Underside of a 133 g camera quadcopter, 100,000 a year. Datum: floor under its centre, nose −y; u, v along and across each 45° arm.

- Upper shell: seam z 70, screw bosses down to z 74.1 at (58.5, 0) and (85.6, ±4.8).
- Between them, 1.1 mm ears of lamp lenses (4.4 mm wide, u 64.5–80) and gear carriers (1.66 mm hole at (81.9, 4.8), slot at (120.3, 0)).
- Gear, 23.3 mm, u 106.1, teeth above z 69.6, hub above z 68.7; shaft above z 68.
- Motor, 8.5 mm, u 92.7, front at z 74; its shaft and pinion above z 69.
- Battery 43 x 25 x 9 mm, from the tail, centre y 21.3; door pin at (15.4, 42.9).
- Flight board z 73.2, camera brackets z 59.5, both at x ±16.3, y −12 and 26.
- Leg heads 14.8 x 5.4 mm, u 33.5–48.3, top z 69.5.
- Switch 3.8 x 8.6 mm at (26.5, 7); 3 mm nose lamp at y −40, its flange at z 82.25–83.25 under the upper shell's deck.
- Camera's three-wire lead, through the belly at x 0, y −12.

One leg may take a 1 m fall: 1.3 J.

Nearly everything in the craft stands on this piece, so it is one injection moulding with the seats built in. PP at 0.75 mm keeps it light and lets it bend in a fall.

The belly drops to z = 59.5 for the battery. One slide from the tail forms the battery's tunnel, whose roof keeps the cell off the board's pins. The pilot holes in the four board bosses run right through, so they take board screws from above and bracket screws from below.

Leg sockets are 7.5 mm deep, and ribs lead their load into the arm's side walls. Screw wells of 3.1 mm rise from below to z = 72 and leave 1 mm under the heads; the ears lie on top at z = 73.

Pins of 1.5 mm locate each carrier. Tabs 0.8 mm thick stand 2.5 mm above the seam, with a 12° lead-in, and guide the upper shell on. A slotted tube holds the nose lamp, so no wire ties the two shells together.

CAD program (CadQuery, mm):

```python
"""Lower shell."""

import math
import cadquery as cq

ROTOR_SPACING = 150
ARM = ROTOR_SPACING / math.sqrt(2)
ARM_ANGLES = (-45, 45, 135, -135)  # front left, rear left, rear right, front right
DRAFT = 1
PILOT_D, CLEAR_D, WELL_D, BOSS_D = 1.1, 1.6, 3.1, 3.1
WALL = 0.75
SEAM_Z = 70
FLOOR_Z, ARM_FLOOR_Z, FLOOR_EDGE_R = 65.5, 68, 1.3
FLOOR_RISE = (49.5, 63)  # radii between which the floor rises to the arms
ARM_HALF, ARM_END_U, ARM_END_R = 8.5, 93, 3
NOSE_Y, NOSE_R = -55.3, 17
CHIN_Z, CHIN_ANGLE = 69, 20
SHOULDER_U, SHOULDER_R = 51.5, 9
WAIST_X = 33
HIP_U, HIP_R = 54, 6
TAIL_Y, TAIL_X, TAIL_R = 46, 16, 5
POD_R, POD_TIP, POD_HEEL = 14.3, (6, 11.5), (-10.5, 10)  # tip and heel: centre along the arm, radius
POD_FLOOR_Z = 67.3
BLISTER_D, BLISTER_Z = 6.2, 63.6
POD_VENT_D, POD_VENT_R, POD_VENT_ANGLES = 3, 7.5, (0, 60, 120, 240, 300)
ROOT_SCREW_U = 58.5
POD_SCREW = (-20.5, 4.8)  # from the rotor's axis
EAR_Z = 73
TAB_T, TAB_U, TAB_V, TAB_Z, TAB_LEAD = 0.8, (53.5, 73), 5.4, 72.5, 12  # the lead-in is in degrees
CARRIER_PINS, CARRIER_PIN_D, CARRIER_PIN_Z = ((14.2, 0), (-24.2, 4.8)), 1.5, 75.6  # from the rotor's axis
THRUST_PIN_D, END_FLOAT = 1.6, 0.2  # a spindle at rest stands on this pin in its blister
MARK_D = 1.4
MARK_PITCH = 2.6
POD_MARK = (-7, 6)
RESTS = ((0, 12.5), (80, 12.1), (-80, 12.1))  # angle and inner radius; the gear moves toward the first as its carrier swells
BELLY_Z, BELLY_HALF, BELLY_FRONT_Y, BELLY_R = 59.5, 21, -20, 5
SOCKET_U, SOCKET_Z = (33.4, 48.4), 62  # the legs' sockets, inside
LEG_TOP_Z, LEG_SCREW_U, LEG_SCREW_L = 69.5, 36.3, 8
SOCKET_WALL, SOCKET_RIB_U, SOCKET_RIB_V = 0.9, (41, 47.6), 11
CANOPY_Z = 84
NOSE_LAMP_Y, LAMP_POST_D, LAMP_SLOT_W = -40, 5.3, 1.5
MOTOR_D = 8.5
MODULE = 0.4
PINION_TEETH = 10
GEAR_TEETH = 57
CENTRES = MODULE * (PINION_TEETH + GEAR_TEETH) / 2 - 0.02  # moulded close, as the nylon carrier swells and the motor's press fit pushes it away from the gear
MOTOR_Z = 74
GEAR_Z = 68.7
SHAFT_HEAD_H = 0.7
PROP_Z = 111.8
LEG_HALF = 2.7
LEG_TAPER = 0.6
LEG_TOP_T = 1.7
BATTERY, BATTERY_Y, BAY_PLAY, BAY_DRAFT = (25, 43, 9), 21.3, 0.25, 0.55
BAY_ROOF_Y, BAY_FUNNEL_Y, BAY_WALL_Z, BAY_FLARE = (28.5, 32.5), 36, 67, 1.3  # the roof's end turns up, and the walls spread to the doorway
BAY_WINDOW, THUMB_NOTCH = (-8, 8, 3, 19), (14, 9)
DOOR_X, DOOR_TOP_Z, DOOR_Y, DOOR_T = (-14.6, 18.2), 80, 44.4, 1.3
HINGE = (15.4, 42.9)
KNUCKLE_R = 1.5
HINGE_HOLE_D = 1.7
HINGE_SEAT_Z = 63
SWITCH_AT = (26.5, 7)
SWITCH = (3.8, 8.6, 3.6)
SWITCH_KNOB = 1.5
SWITCH_THROW = 2
LENS_U = (66.7, 77.8)
LENS_W = 4.4
LED_D, LED_FLANGE_D = 3, 3.8
BOARD_Y = 7
BOARD_Z = 73.2
BOARD_HOLES = (16.3, 19)  # the camera's brackets screw into the same four bosses from below
CAMERA_LEAD_Y = -12


def tan(degrees):
    return math.tan(math.radians(degrees))


def polar(radius, degrees, z=0):
    return cq.Vector(radius * math.cos(math.radians(degrees)), radius * math.sin(math.radians(degrees)), z)


def turned(degrees):
    return cq.Location((0, 0, 0), (0, 0, 1), degrees)


def on_arms(*spots):
    """Places (u, v, z) on each of the four arms, with x along the arm."""
    return [turned(angle) * cq.Location(spot) for angle in ARM_ANGLES for spot in spots]


def at(places, *solids):
    """Copies of those solids at each of the places."""
    return cq.Workplane().newObject([solid.moved(place) for place in places for solid in solids])


def outline(wheels, inset=0.0, z=0.0):
    """A wire of arcs (x, y, radius), anticlockwise, and their common tangents. A negative radius is hollow."""
    rings = [(cq.Vector(x, y, z), r - inset) for x, y, r in wheels]
    following = rings[1:] + rings[:1]
    normals = [math.degrees(math.atan2((b - a).y, (b - a).x) - math.acos((ra - rb) / (b - a).Length)) for (a, ra), (b, rb) in zip(rings, following)]
    edges = []
    for k, ((a, ra), (b, rb)) in enumerate(zip(rings, following)):
        start, end = normals[k - 1], normals[k]
        sweep = (end - start) % 360 if ra > 0 else -((start - end) % 360)
        edges.append(cq.Edge.makeThreePointArc(a + polar(ra, start), a + polar(ra, start + sweep / 2), a + polar(ra, end)))
        edges.append(cq.Edge.makeLine(a + polar(ra, end), b + polar(rb, end)))
    return cq.Wire.assembleEdges(edges)


def drafted(wheels, z0, z1, inset=0.0, draft=DRAFT):
    """That outline at z0, drawn to z1 and narrowing on the way."""
    return cq.Solid.makeLoft([outline(wheels, inset, z0), outline(wheels, inset + abs(z1 - z0) * tan(draft), z1)], True)


def corners(x0, x1, y0, y1, r):
    return ((x1 - r, y0 + r, r), (x1 - r, y1 - r, r), (x0 + r, y1 - r, r), (x0 + r, y0 + r, r))


def post(d, z0, z1, draft=0.6):
    """A round post or core pin, d across at its free end z1 and wider at its root z0."""
    height = abs(z1 - z0)
    root = d / 2 + height * tan(draft)
    solid = cq.Solid.makeCone(root, d / 2, height) if draft else cq.Solid.makeCylinder(d / 2, height)
    return solid.moved(cq.Location(cq.Plane((0, 0, z0), polar(1, 37), (0, 0, z1 - z0))))


def rib(x0, x1, y0, y1, z0, z1, draft=0.6):
    """A rib or block of that size at its free end z1, and wider at its root z0."""
    def ring(grow, z):
        points = [(x0 - grow, y0 - grow, z), (x1 + grow, y0 - grow, z), (x1 + grow, y1 + grow, z), (x0 - grow, y1 + grow, z)]
        return cq.Wire.makePolygon([cq.Vector(*p) for p in points], close=True)
    return cq.Solid.makeLoft([ring(abs(z1 - z0) * tan(draft), z0), ring(0, z1)], True)


def block(x0, x1, y0, y1, z0, z1):
    return cq.Solid.makeBox(x1 - x0, y1 - y0, z1 - z0, cq.Vector(x0, y0, z0))


def eased(solid, size):
    """That post or rib with a lead-in round its upper end."""
    return cq.Workplane(obj=solid).faces(">Z").edges().chamfer(size).val()


def outside_of(solid):
    return block(-ARM, ARM, -ARM, ARM, 0, PROP_Z).cut(solid)


def body_plan():
    def beside_arm(u, v, r, rear):
        return ((u - v) / math.sqrt(2), (u + v) / math.sqrt(2) * (1 if rear else -1), r)
    waist_r = (WAIST_X - ARM_HALF * math.sqrt(2)) / (math.sqrt(2) - 1)
    end_v = ARM_HALF - ARM_END_R
    left = [beside_arm(SHOULDER_U, ARM_HALF + SHOULDER_R, -SHOULDER_R, False),
            beside_arm(ARM_END_U, end_v, ARM_END_R, False), beside_arm(ARM_END_U, -end_v, ARM_END_R, False),
            (WAIST_X + waist_r, 0, -waist_r),
            beside_arm(ARM_END_U, -end_v, ARM_END_R, True), beside_arm(ARM_END_U, end_v, ARM_END_R, True),
            beside_arm(HIP_U, ARM_HALF + HIP_R, -HIP_R, True), (TAIL_X, TAIL_Y - TAIL_R, TAIL_R)]
    return [(0, NOSE_Y + NOSE_R, NOSE_R), *left, *[(-x, y, r) for x, y, r in reversed(left)]]


BODY_PLAN = body_plan()
POD_PLAN = ((POD_TIP[0], 0, POD_TIP[1]), (0, 0, POD_R), (POD_HEEL[0], 0, POD_HEEL[1]), (0, 0, POD_R))
BELLY_PLAN = corners(-BELLY_HALF, BELLY_HALF, BELLY_FRONT_Y, TAIL_Y - 0.5, BELLY_R)
PODS = on_arms((ARM, 0, 0))
SHELL_SCREWS = on_arms((ROOT_SCREW_U, 0, 0), (ARM + POD_SCREW[0], POD_SCREW[1], 0), (ARM + POD_SCREW[0], -POD_SCREW[1], 0))
BOARD_BOSSES = [cq.Location((i * BOARD_HOLES[0], BOARD_Y + j * BOARD_HOLES[1], 0)) for i in (1, -1) for j in (1, -1)]
LEG_SCREWS = on_arms((LEG_SCREW_U, 0, 0))
BAY_FLOOR_Z = BELLY_Z + WALL
BAY_Y = (BATTERY_Y - BATTERY[1] / 2 - BAY_PLAY, DOOR_Y + 0.3)  # its front wall, and the end of its floor


def lower_hull(inset):
    """The lower shell's outside, or the surface that lies so far inside it; that runs on above the seam."""
    past = 1 if inset else 0
    top, spread = SEAM_Z + past, inset - past * tan(DRAFT)
    edge_r = FLOOR_EDGE_R - inset
    low, high = (FLOOR_RISE[0], FLOOR_Z + inset), (FLOOR_RISE[1], ARM_FLOOR_Z + inset)
    middle = ((low[0] + high[0]) / 2, (low[1] + high[1]) / 2)
    floor = (
        cq.Workplane("XZ")
        .moveTo(0, top + 1)
        .lineTo(0, low[1])
        .lineTo(*low)
        .tangentArcPoint(middle, relative=False)
        .tangentArcPoint(high, relative=False)
        .lineTo(2 * ARM, high[1])
        .lineTo(2 * ARM, top + 1)
        .close()
        .revolve(360, (0, 0, 0), (0, 1, 0))
    )
    blisters = at([cq.Location((0, 0, 0)), cq.Location((-CENTRES, 0, 0))],
                  post(BLISTER_D - 2 * inset, SEAM_Z - 1, BLISTER_Z + inset, DRAFT))
    pod = (
        cq.Workplane(obj=drafted(POD_PLAN, top, POD_FLOOR_Z + inset, spread))
        .faces("<Z").edges().fillet(edge_r)
        .union(blisters)
        .faces("<Z").edges().fillet(edge_r)
    )
    belly = (
        cq.Workplane(obj=drafted(BELLY_PLAN, FLOOR_Z + 2, BELLY_Z + inset, inset))
        .faces("<Z").edges().fillet(edge_r)
    )
    hull = cq.Workplane(obj=drafted(BODY_PLAN, top, FLOOR_Z - 1, spread)).intersect(floor)
    under = hull.faces().filter(lambda f: f.normalAt().z < -0.7)
    sides = hull.faces().filter(lambda f: abs(f.normalAt().z) < 0.1).edges().vals()
    rim = [e for e in under.edges().vals() if any(e.isSame(s) for s in sides)]
    chin = cq.Location((0, NOSE_Y, CHIN_Z), (1, 0, 0), -CHIN_ANGLE) * cq.Location((0, 0, inset - 5))
    return (
        hull.newObject(rim).fillet(edge_r)
        .cut(at([chin], cq.Workplane().box(2 * NOSE_R + 6, 24, 10).val()))  # the chin
        .union(belly)
        .union(at(PODS, pod.val()))
    )


def lower_doorway():
    return rib(*DOOR_X, DOOR_Y - 0.6, TAIL_Y + 2, SEAM_Z + 1, BAY_FLOOR_Z)


def bay_room(wall=0.0, end=TAIL_Y + 2):
    """The battery's tunnel, which a slide forms from the tail."""
    def ring(y, right=0.0, left=0.0, up=0.0):
        opens = (y - BAY_Y[0]) * tan(BAY_DRAFT)
        half, floor = BATTERY[0] / 2 + BAY_PLAY + opens + wall, BAY_FLOOR_Z + (BAY_Y[1] - BAY_Y[0]) * tan(BAY_DRAFT)
        z0, z1 = BAY_FLOOR_Z - 0.1 if wall else floor - opens, floor + BATTERY[2] + BAY_PLAY + opens + up + wall
        lean = (z1 - z0) * tan(0.6) if wall else 0
        points = [(-half - right - lean, y - lean, z0), (half + left + lean, y - lean, z0), (half + left, y, z1), (-half - right, y, z1)]
        return cq.Wire.makePolygon([cq.Vector(*p) for p in points], close=True)
    flares = (BAY_FLARE + 0.1, BAY_FLARE / 3, BAY_FLARE)
    return cq.Solid.makeLoft([ring(BAY_Y[0] - wall), ring(BAY_ROOF_Y[0]), ring(BAY_ROOF_Y[1], up=BAY_FLARE), ring(BAY_FUNNEL_Y, up=BAY_FLARE),
                              ring(DOOR_Y - DOOR_T - 1, *flares), ring(end, *flares)], True)


def leg_socket(wall=0.0):
    """The pocket for a leg's head, which tapers like the leg; with wall, its outside."""
    halves = [LEG_HALF + 0.05 - (u - SOCKET_U[0]) * tan(LEG_TAPER) for u in SOCKET_U]
    side = [(u + way * 0.3, half - 0.3) for u, half, way in zip(SOCKET_U, halves, (1, -1))]
    plan = [(u, -v, 0.3) for u, v in side] + [(u, v, 0.3) for u, v in reversed(side)]
    return drafted(plan, LEG_TOP_Z + wall, FLOOR_Z + 0.3 if wall else SOCKET_Z - 1, -wall, -0.55), plan


floor, half, bay = FLOOR_Z + WALL, TAB_T / 2, BAY_FLOOR_Z - 0.1
mid_wall = lower_hull(WALL / 2)

# all that a tab may fill: it merges with this shell's wall, and leads the other's on
room = (
    mid_wall
    .cut(block(-ARM, ARM, -ARM, ARM, SEAM_Z - 0.2, PROP_Z))
    .union(drafted(BODY_PLAN, SEAM_Z - 0.2, EAR_Z + 1, WALL + 0.06, TAB_LEAD))
    .union(at(PODS, drafted(POD_PLAN, SEAM_Z - 0.2, EAR_Z + 1, WALL + 0.06, TAB_LEAD)))
)

tab_places = [place * turned(turn) for place in on_arms(*[(u, 0, 0) for u in TAB_U]) for turn in (0, 180)]
tabs = (
    cq.Workplane()
    .union(at(tab_places, rib(-half, half, TAB_V, ARM_HALF + 2, FLOOR_Z, TAB_Z)))
    # these lead a landing from the leg's socket into the side walls
    .union(at(on_arms(*[(u, 0, 0) for u in SOCKET_RIB_U]), rib(-half, half, -SOCKET_RIB_V, SOCKET_RIB_V, FLOOR_Z + 0.2, TAB_Z)))
    .union(at([turned(0), turned(180)], rib(WAIST_X - 3, WAIST_X + 1, -half, half, FLOOR_Z, TAB_Z)))
    .union(rib(-half, half, NOSE_Y - 1, NOSE_Y + 3.5, FLOOR_Z, TAB_Z))
)
for turn, radius in RESTS:  # the carrier's ring rests on these
    tabs = tabs.union(at([pod * turned(turn) for pod in PODS], rib(radius, POD_R + 5, -half, half, POD_FLOOR_Z, EAR_Z)))
tabs = tabs.union(at(SHELL_SCREWS, post(WELL_D + 2 * WALL, FLOOR_Z, EAR_Z))).cut(cq.Workplane(obj=outside_of(room.val())))

(pocket, socket_plan), (hood, _) = leg_socket(), leg_socket(SOCKET_WALL)

# the battery's bay: a roof keeps the cell off the board's pins, and its walls run to the doorway
tunnel = (
    cq.Workplane(obj=bay_room(WALL, DOOR_Y - 0.6))
    .cut(block(-BELLY_HALF, BELLY_HALF, BAY_ROOF_Y[1], TAIL_Y, BAY_WALL_Z, BOARD_Z))
    .cut(block(0, BELLY_HALF, HINGE[1] - KNUCKLE_R - 0.6, TAIL_Y, HINGE_SEAT_Z - 0.2, BOARD_Z))
    .cut(block(*BAY_WINDOW, SEAM_Z - 1, BOARD_Z))
)
for side in (1, -1):
    tunnel = tunnel.union(rib(*sorted((side * BATTERY[0] / 2, side * BOARD_HOLES[0])), BOARD_Y + BOARD_HOLES[1] - 0.9, BOARD_Y + BOARD_HOLES[1] + 0.9, bay, SEAM_Z))

arms = on_arms((0, 0, 0))
socket_rib = rib(SOCKET_U[1] + 0.3, ROOT_SCREW_U - WELL_D / 2 - 0.3, -half - 0.05, half + 0.05, FLOOR_Z + 0.2, LEG_TOP_Z + 0.2)
fittings = (
    cq.Workplane()
    .union(at(arms, drafted(socket_plan, FLOOR_Z + 0.4, SOCKET_Z, -SOCKET_WALL - 0.12, 0.6)))
    .union(at(arms, hood, rib(LEG_SCREW_U, ROOT_SCREW_U - WELL_D / 2 - 0.4, -half, half, LEG_TOP_Z, TAB_Z - 0.3)))
    .union(at(arms, socket_rib.intersect(mid_wall.val().moved(turned(-ARM_ANGLES[0])))))
    .union(at(LEG_SCREWS, post(BOSS_D, LEG_TOP_Z + 0.2, LEG_TOP_Z - LEG_TOP_T + LEG_SCREW_L + 0.3)))
    .union(at(PODS, post(THRUST_PIN_D, BLISTER_Z + WALL - 0.1, GEAR_Z - SHAFT_HEAD_H - END_FLOAT)))
)
for (u, v), under in zip(CARRIER_PINS, (POD_FLOOR_Z, ARM_FLOOR_Z)):  # these locate the carrier
    pin = eased(post(CARRIER_PIN_D, under + WALL - 0.1, CARRIER_PIN_Z, 0.5), 0.45)
    fittings = fittings.union(at([pod * cq.Location((u, v, 0)) for pod in PODS], pin))
fittings = fittings.union(at(PODS, rib(CARRIER_PINS[1][0], POD_SCREW[0] - WELL_D / 2 - 0.3, POD_SCREW[1] - half, POD_SCREW[1] + half, ARM_FLOOR_Z + WALL - 0.1, EAR_Z - 0.3)))
for k, pod in enumerate(PODS):  # the hand of its propeller
    marks = [pod * cq.Location((POD_MARK[0] - n * MARK_PITCH, POD_MARK[1], 0)) for n in range(1 + k % 2)]
    fittings = fittings.union(at(marks, post(MARK_D, POD_FLOOR_Z + 0.1, POD_FLOOR_Z - 0.3, 10)))
# these keep the motors from working down
fittings = fittings.union(at(on_arms((ARM - CENTRES, 0, 0)), rib(0.2 - MOTOR_D / 2, 0.95 - MOTOR_D / 2, -0.9, 0.9, POD_FLOOR_Z + WALL - 0.1, MOTOR_Z - 0.2)))

# the nose lamp stands in this slotted tube, so that no wire ties the shells together
top = CANOPY_Z - WALL - 0.2
nose_lamp = [cq.Location((0, NOSE_LAMP_Y, 0))]
fittings = (
    fittings
    .union(at(nose_lamp, post(LAMP_POST_D, floor - 0.1, top, 0.5)))
    .cut(at(nose_lamp,
            post(LED_FLANGE_D - 0.08, top + 1, CANOPY_Z - WALL - 1, 0),
            post(LED_D + 0.1, top, floor - 0.1, 0.5),
            rib(-LAMP_SLOT_W / 2, LAMP_SLOT_W / 2, 0, LAMP_POST_D, top + 1, SEAM_Z)))
    .union(at(BOARD_BOSSES, post(BOSS_D, bay, BOARD_Z)))
)
switch_pocket = (  # the switch's pocket
    cq.Workplane(origin=(*SWITCH_AT, floor))
    .sketch()
    .rect(SWITCH[0] + 0.2 + 2 * WALL, SWITCH[1] + 0.2 + 2 * WALL)
    .vertices()
    .fillet(WALL)
    .reset()
    .rect(SWITCH[0] + 0.2, SWITCH[1] + 0.2, mode="s")
    .finalize()
    .extrude(2.2)
)
fittings = fittings.union(switch_pocket)

# windows for the lights, vents in the gear covers
window = (
    cq.Workplane(origin=(sum(LENS_U) / 2, 0, POD_FLOOR_Z - 0.1))
    .slot2D(LENS_U[1] - LENS_U[0] + LENS_W + 0.2, LENS_W + 0.2)
    .extrude(2)
)
vents = [pod * cq.Location(polar(POD_VENT_R, turn)) for pod in PODS for turn in POD_VENT_ANGLES]
# a thumb draws the cell out here
thumb_notch = (
    cq.Workplane(origin=(0, BAY_Y[1], BELLY_Z - 1))
    .slot2D(2 * THUMB_NOTCH[1], THUMB_NOTCH[0], 90)
    .extrude(3)
)
hinge = [cq.Location((*HINGE, 0))]
openings = (
    cq.Workplane()
    .union(at(SHELL_SCREWS, post(WELL_D, BELLY_Z, EAR_Z - 1), post(CLEAR_D, BELLY_Z, EAR_Z + 1, 0)))
    .union(at(arms, pocket, drafted(socket_plan, SOCKET_Z - 0.1, SOCKET_Z + 0.7, -0.45, 30)))
    .union(at(LEG_SCREWS + BOARD_BOSSES, post(PILOT_D, BELLY_Z - 1, DOOR_TOP_Z, 0)))
    .union(at(arms, window.val()))
    .union(at(vents, post(POD_VENT_D, POD_FLOOR_Z - 0.1, POD_FLOOR_Z + 1.9, 0)))
    .union(block(-3.2, 3.2, CAMERA_LEAD_Y - 2, CAMERA_LEAD_Y + 2, BELLY_Z - 1, BAY_FLOOR_Z + 1))
    .union(thumb_notch)
    .union(at(hinge, post(HINGE_HOLE_D, BELLY_Z - 1, SEAM_Z, 0), post(HINGE_HOLE_D - 0.1, HINGE_SEAT_Z + 0.1, HINGE_SEAT_Z - 0.35, 40)))
    .union(cq.Workplane(origin=(*SWITCH_AT, floor)).box(SWITCH_KNOB + 0.6, SWITCH_KNOB + SWITCH_THROW + 0.6, 3))
)

shell = (
    lower_hull(0)
    .cut(lower_hull(WALL))
    .union(tabs.add(tunnel))
    .union(fittings)
    .cut(lower_doorway())
    .cut(block(*DOOR_X, BAY_Y[1], TAIL_Y + 2, BELLY_Z - 1, BAY_FLOOR_Z + 1))
    # the door stands upright in this deep seat until the upper shell comes
    .union(at(hinge, post(HINGE_HOLE_D + 1.7, bay, HINGE_SEAT_Z)))
    .cut(bay_room())
    .cut(openings)
)

result = shell
```
